Please design the small gear on a mower's wheel motor. It drives an acetal gear of 51 teeth, module 1.5, 20° pressure angle, 14 mm wide, whose axis is 51 mm away. The reduction is 3:1.

The motor shaft is 8 mm in diameter, with a flat 3 mm from its axis. The flat starts 7.5 mm before the big gear's middle plane and runs 5 mm past it to the shaft's end. The pinion goes on last, by hand, from the shaft's end.

Torque is 2.3 N m rated and 4.6 N m at peak, in both directions, at 111 rpm. There is light grease and some damp. Along the shaft there is room from the motor's bracket cheek, 15 mm before the big gear's middle plane, to the chassis wall, about 21 mm past it; the bracket's other cheek stands to one side, clear of the pinion's path. We need 20,000 a year.

The ratio and centre distance give 17 teeth. At peak the tooth force is 4.6 / 0.01275 = 361 N. On 14 mm of shared width that bends the teeth by about 57 MPa, easy for sintered steel.

The flat is the harder place. Torque bears on half its width, 2.65 mm, over 12 mm of length, with a lever of about 1.8 mm: some 2,600 N and a mean of about 82 MPa. A plastic bore would creep there.

Pressing and sintering forms teeth and flatted bore in one stroke, where hobbing would need a bored and broached blank first. The section is the same from end to end, as the die wants, except for a 0.5 mm lead-in at one mouth that helps the pinion onto the shaft.

It is 15 mm wide, so the acetal teeth stay fully covered if the two sit half a millimetre apart. The bore is 8.04 mm, a close slip fit that is glued. Teeth are thinned by 0.1 mm for backlash, and steam blackening slows rust.

CAD program (build123d, mm):

```python
"""Pinion. z = 0 is the end with the lead-in; it faces the motor, 7.5 mm before the big gear's middle plane."""

import math
from build123d import *

MODULE = 1.5
PINION_TEETH = 17
PINION_W = 15
PINION_BORE = (8.04, 3.02)
CUT = Mode.SUBTRACT


def teeth(count, backlash):
    """The outline of an involute spur gear of 20 degrees, with a tooth on the x axis."""
    pitch = MODULE * count / 2
    base, tip, root = pitch * math.cos(math.radians(20)), pitch + MODULE, pitch - 1.25 * MODULE
    involute = lambda r: math.sqrt(max((r / base) ** 2 - 1, 0)) - math.acos(min(base / r, 1))
    half = lambda r: (math.pi * MODULE / 2 - backlash) / (2 * pitch) + involute(pitch) - involute(r)
    at = lambda r, angle: Vector(r * math.cos(angle), r * math.sin(angle))
    radii, edges = [root + (tip - root) * k / 6 for k in range(7)], []
    for k in range(count):
        a, step = 2 * math.pi * k / count, 2 * math.pi / count
        edges += [Edge.make_spline([at(r, a - half(r)) for r in radii]), Edge.make_three_point_arc(at(tip, a - half(tip)), at(tip, a), at(tip, a + half(tip))),
                  Edge.make_spline([at(r, a + half(r)) for r in radii[::-1]]), Edge.make_three_point_arc(at(root, a + half(root)), at(root - 0.1, a + step / 2), at(root, a + step - half(root)))]
    return Face(Wire(edges))


def flatted(d, flat):
    """A round with one flat, that far from the axis on +x."""
    half = math.sqrt(d * d / 4 - flat * flat)
    return Face(Wire([Edge.make_three_point_arc((flat, half), (-d / 2, 0), (flat, -half)), Edge.make_line((flat, -half), (flat, half))]))


def flatted_mouth(d, flat, z, depth):
    """The lead-in of a flatted bore whose mouth lies at z."""
    return Solid.make_loft([flatted(d + 2 * grow, flat + grow).outer_wire().moved(Pos(0, 0, at)) for grow, at in ((abs(depth), z), (0, z + depth))], ruled=True)


PINION_MOUTH = (*PINION_BORE, 0, 0.5)

with BuildPart() as pinion:
    extrude(teeth(PINION_TEETH, 0.1), PINION_W)
    extrude(flatted(*PINION_BORE), PINION_W, mode=CUT)
    add(flatted_mouth(*PINION_MOUTH), mode=CUT)

result = pinion.part
```
